- Through this part an actuator raises the rear of a ball-throwing head to tilt it.
- Datum: rear face of the head's back plate, at the height of the tilt axis and the head's middle. x across, y to the rear, z up.
- Plate: two 6.6 mm holes at x = −242, z = 80 and 140.
- Actuator pin: 8 mm, along x, at (−272, 169, 158). Its eye has a 6.3 mm slot for the part.
- Force at the pin: 500 N, up or down.
- A thin cover crosses at y = 110. Its opening starts at x = −278 and lies above z = 100.
- A lid lies overhead at z = 165 as far as y = 110.
- Dust and dew. Make 40 a year.

The pin is 169 mm behind the plate and has to lie in a 6.3 mm slot, so the part is an upright 6 mm sheet with a foot. I cut it from 5052 aluminium, fold it once with a 9 mm inside radius and powder coat it, with both faces masked for 20 mm round the pin hole. The sheet may be 0.2 mm over size and the coat adds about 0.15 mm over both faces: at 6.35 mm it would not enter the slot. The pin hole is reamed to 8 mm.

The upright sheet is barely stressed. The foot decides the thickness. 500 N × 0.169 m = 85 N m pulls on one M6 bolt, about 78 mm from the foot's far edge, with 1.08 kN. That bends the foot over the 27 mm from bolt to upright. Over half the foot's height, 48 mm, this is about 100 MPa. At 4 mm it would be 228 MPa, above the yield of about 190.

The arm is 96 mm high at the foot and tapers toward the pin, which lifts its lower edge through the cover's opening. Its top stays at z = 158 under the lid, and rises round the pin only behind it.

CAD program (CadQuery, mm):

```python
"""Pitch arm. y is measured from the tilt axis; the plate's rear face, the brief's datum, is at y = 280."""

import cadquery as cq

CLEAR = {3: 3.4, 4: 4.5, 5: 5.5, 6: 6.6, 8: 9, 10: 11, 16: 17.5}  # clearance holes
PIVOT_Y, PIVOT_Z = 165, 1820  # yaw and pitch cross here, on the ball's path
TAB_T, TAB_NOSE = 6, 11  # the tabs that the actuators' slotted eyes take
AIM_PIN = 8
PITCH_X = -272
PITCH_Y = 614
PITCH_HIGH = 1978
NIP = 145
CHAMBER = 262
PLATE_T = 4
CHAMBER_REAR = NIP + CHAMBER / 2
PLATE_REAR = CHAMBER_REAR + PLATE_T
PITCH_ARM_BOLTS = [(PITCH_X + 30, z) for z in (80, 140)]


def outline(x, corners, length):
    """A prism along x from a polygon whose corners (y, z, radius) may be rounded."""
    shape = cq.Workplane("YZ", origin=(x, 0, 0)).polyline([c[:2] for c in corners]).close().extrude(length)
    for v, w, radius in (c for c in corners if len(c) > 2):
        shape = shape.edges(cq.selectors.NearestToPointSelector((x + length / 2, v, w))).fillet(radius)
    return shape


def folded(points, t, r, height):
    """A folded sheet: one face runs through points, the metal lies to their left, r is the inside radius."""
    (x, end), (_, y), (side, _) = points
    return (
        cq.Workplane("XY")
        .polyline([(x, end), (x, y), (side, y), (side, y + t), (x + t, y + t), (x + t, end)])
        .close()
        .extrude(height)
        .edges("|Z and <X and <Y")
        .fillet(r + t)
        .edges(cq.selectors.NearestToPointSelector((x + t, y + t, height / 2)))
        .fillet(r)
    )


x, y, z = PITCH_X - TAB_T / 2, PITCH_Y - PIVOT_Y, PITCH_HIGH - PIVOT_Z
side = [(270, 62), (300, 62), (406, 124, 30), (y - 21, z - TAB_NOSE, 6), (y + 12, z - TAB_NOSE, 10), (y + 12, z + TAB_NOSE, 10), (414, z + TAB_NOSE, 15), (396, 158, 10), (270, 158)]
pin = cq.Workplane("YZ", origin=(x - 5, y, z)).circle(AIM_PIN / 2).extrude(TAB_T + 10)
bolts = (
    cq.Workplane("XZ", origin=(0, PLATE_REAR + 10, 0))
    .pushPoints(PITCH_ARM_BOLTS)
    .circle(CLEAR[6] / 2)
    .extrude(20)
)
arm = (
    folded([(x, y + 20), (x, PLATE_REAR), (x + 48, PLATE_REAR)], TAB_T, 1.5 * TAB_T, 220)
    .intersect(outline(x - 20, side, 100))
    .cut(pin)
    .cut(bolts)
)

result = arm
```
